- Closes the top of a combat robot's body against blows and scraps. It comes off for battery changes.
- Datum: body centre, x right, y rearward, z up from the frame's top, on which it rests. The body's outer faces are at x ±200 and y ±205; the wall tops are 0.5 lower.
- Frame threads: M6 at (±125, ±111.4) and (±172, ±139.4); M4 at (±172, ±83.4).
- The front wall has its inner face at y −202. An 88 wide notch splits it and runs back to y −72. The outer part of each half, beyond x ±132, needs backing at its top edge; 30 is free behind it.
- A 40 square arm pivots in the notch at y −160, z −35, and rests 38° above the rear horizon. Where it passes the lid, a block of the same height on its right side reaches out to x 41.8.
- At x −125 a 6 mm lock pin comes in from the front, 44° above horizontal, aimed at the pivot's axis.
- One a year.

The lid has to fold, take dents without cracking and need no tooling, so it is 3 mm 5052-H32, laser-cut.

The front edge stops at y −190, which leaves a 12 mm slot behind the wall. The slanting pin needs 6/sin 44° = 8.6 mm of it.

Beyond x 132 two lips, each 64.5 mm wide, turn down 0.5 mm behind the wall and reach 24 mm below the lid's top. A wall that is pushed in leans on them, and they stiffen the lid's free edge. Their inside radius of 6 mm is twice the sheet, and both fold in one stroke.

The notch repeats the body's 88 mm, with 3 mm corner radii. That leaves 2.2 mm beside the arm's block. At its rear edge the resting arm passes about 5 mm above the sheet.

Screw holes are 6.6 and 4.5 mm, so the lid goes on without fitting. The resting arm bars a straight lift, as the lips reach 21 mm below the frame's top. The lid slides back about 25 mm as it rises, which gives it 5 + 25 × tan 38° = 25 mm of height under the arm, and then comes out to the rear. It goes on the same way.

CAD program (FreeCAD, mm):

```python
"""Lid."""

import math
import FreeCAD as App
import Part
from FreeCAD import Vector

BODY_W = 400
BODY_L = 410
SHEET = 3  # tub and lid
WALL_X, WALL_Y = BODY_W / 2 - SHEET, BODY_L / 2 - SHEET  # inner faces
NOTCH_W, NOTCH_Y, NOTCH_R = 88, -72, 3
LID_FRONT_Y = -190
LIP_X0, LIP_X1, LIP_Y = 132, WALL_X - 0.5, 0.5 - WALL_Y  # the lid's lips, behind the front panels
LIP_R, LIP_H = 6, 24
CLEAR = {3: 3.4, 4: 4.5, 5: 5.5, 6: 6.6, 8: 9, 10: 11}
CHAIN_P = 9.525
CHAIN_H = 8.26
LINK_N = 13
TENSIONER_AT, TENSIONER_D = (75, 20), 20  # its roller, from the front axle, presses one run inward
LINK_CHAIN = (LINK_N, LINK_N, 60, (Vector(*TENSIONER_AT, 0), -(TENSIONER_D + CHAIN_H) / 2 - 0.2))  # teeth in front, teeth behind, pitches, idler


def pitch_r(teeth):
    return CHAIN_P / 2 / math.sin(math.pi / teeth)


def chain_legs(wheels):
    """Runs and wraps of a chain laid clockwise round wheels (centre, radius; negative outside the loop), in pitches."""
    pairs, legs = list(zip(wheels, wheels[1:] + wheels[:1])), []
    headings = [math.degrees(math.atan2((b - a).y, (b - a).x) + math.asin((q - r) / (b - a).Length)) for (a, r), (b, q) in pairs]
    for ((a, r), (b, q)), heading, onward in zip(pairs, headings, headings[1:] + headings[:1]):
        step = 2 * math.degrees(math.asin(CHAIN_P / 2 / q))
        legs.append(math.sqrt((b - a).Length ** 2 - (q - r) ** 2) / CHAIN_P)
        legs.append((heading - onward) % math.copysign(360, q) / step)
    return legs


def chain_layout(n1, n2, links, *idlers):
    """Centre distance."""
    centres = links * CHAIN_P / 2
    for _ in range(12):
        legs = chain_legs([(Vector(0, 0, 0), pitch_r(n1)), *idlers, (Vector(centres, 0, 0), pitch_r(n2))])
        centres += (links - sum(legs)) * CHAIN_P / 2
    return centres


WHEELBASE = chain_layout(*LINK_CHAIN)
AXLE_Y = WHEELBASE / 2
RAIL_SCREW_X, BLOCK_SCREW_X, BLOCK_SCREW_Y = 125, 172, 28  # three lid screws over each axle
SIDES = (-1, 1)  # left, right
CORNERS = [(s, e) for s in SIDES for e in (-1, 1)]  # left front, left rear, right front, right rear
LID_M6 = [(s * x, e * y) for s, e in CORNERS for x, y in ((RAIL_SCREW_X, AXLE_Y), (BLOCK_SCREW_X, AXLE_Y + BLOCK_SCREW_Y))]
LID_M4 = [(s * BLOCK_SCREW_X, e * (AXLE_Y - BLOCK_SCREW_Y)) for s, e in CORNERS]

lid = Part.makeBox(BODY_W, BODY_L / 2 - LID_FRONT_Y, SHEET, Vector(-BODY_W / 2, LID_FRONT_Y, 0))
notch = Part.makeBox(NOTCH_W, BODY_L / 2, SHEET, Vector(-NOTCH_W / 2, NOTCH_Y - BODY_L / 2, 0))
notch = notch.makeFillet(NOTCH_R, [e for e in notch.Edges if abs(e.Length - SHEET) < 1e-6])
lid = lid.cut(notch)

# lips that turn down behind the front panels
bend = Vector(LIP_X0, LIP_Y + SHEET + LIP_R, -LIP_R)
diagonal = Vector(0, -math.sqrt(0.5), math.sqrt(0.5))
outer_r = LIP_R + SHEET
low = SHEET - LIP_H
p1 = Vector(LIP_X0, LID_FRONT_Y, SHEET)
p2 = bend + Vector(0, 0, outer_r)
p3 = bend + Vector(0, -outer_r, 0)
p4 = Vector(LIP_X0, LIP_Y, low)
p5 = Vector(LIP_X0, LIP_Y + SHEET, low)
p6 = bend + Vector(0, -LIP_R, 0)
p7 = bend + Vector(0, 0, LIP_R)
p8 = Vector(LIP_X0, LID_FRONT_Y, 0)
profile = Part.Wire([
    Part.LineSegment(p1, p2).toShape(),
    Part.Arc(p2, bend + diagonal * outer_r, p3).toShape(),
    Part.LineSegment(p3, p4).toShape(),
    Part.LineSegment(p4, p5).toShape(),
    Part.LineSegment(p5, p6).toShape(),
    Part.Arc(p6, bend + diagonal * LIP_R, p7).toShape(),
    Part.LineSegment(p7, p8).toShape(),
    Part.LineSegment(p8, p1).toShape(),
])
lip = Part.Face(profile).extrude(Vector(LIP_X1 - LIP_X0, 0, 0))
lid = lid.multiFuse([lip, lip.mirror(Vector(0, 0, 0), Vector(1, 0, 0))]).removeSplitter()

for m, places in ((6, LID_M6), (4, LID_M4)):
    lid = lid.cut([Part.makeCylinder(CLEAR[m] / 2, SHEET, Vector(x, y, 0)) for x, y in places])

result = lid
Part.show(result)
```
